Two small motors in a hand-held drone are each screwed to a nylon hub. The hub gets warm in flight, and nylon creeps under small screw heads. A part is needed between heads and hub to keep the clamp.

- Three M1.4 × 3 mm screws on a 6.6 mm circle, 120° apart, with heads 2.5 mm across and 0.5 mm high.
- They pass 1.1 mm of nylon into a motor base 1.6 mm thick, and must not come out of its far side.
- The part lies in a round pocket 10.9 mm across. Heads and part together have 1.1 mm of height before they touch a cover.
- A 2.4 mm hole on the centre line stays open behind the motor shaft.
- Mass counts, as the drone flies.
- 400 a year.

Heads pressed straight on the nylon would each bear on about 2.9 mm², the ring between a 2.5 mm head and its 1.6 mm hole. One plate under all three heads offers up to 26 mm² a screw, some nine times as much.

Aluminium sheet, 0.5 mm thick, does not soften at motor temperatures and weighs about 0.1 g; steel would weigh three times that. The plate and the heads make 1.0 mm, which leaves 0.1 mm under the cover. The screws then reach 1.4 mm into the 1.6 mm base.

It is a flat disc of 10.6 mm, cut by laser with all four holes in one go. The screw holes are 1.6 mm and the middle one 2.4 mm. At least 1.2 mm of metal stays round each screw hole.

CAD program (CadQuery, mm):

```python
"""Motor washer. Spreads the clamp of a motor's three screws over the hub's warm nylon"""

import cadquery as cq

MOTOR_PCD = 6.6
MOTOR_SCREW_D = 1.4
SHAFT_ROOM = 2.4
WASHER_D, WASHER_T = 10.6, 0.5


washer = (
    cq.Workplane("XY")
    .circle(WASHER_D / 2)
    .circle(SHAFT_ROOM / 2)
    .extrude(WASHER_T)
)
screw_holes = (
    cq.Workplane("XY")
    .polarArray(MOTOR_PCD / 2, 60, 360, 3)
    .circle(MOTOR_SCREW_D / 2 + 0.1)
    .extrude(WASHER_T)
)

result = washer.cut(screw_holes)
```
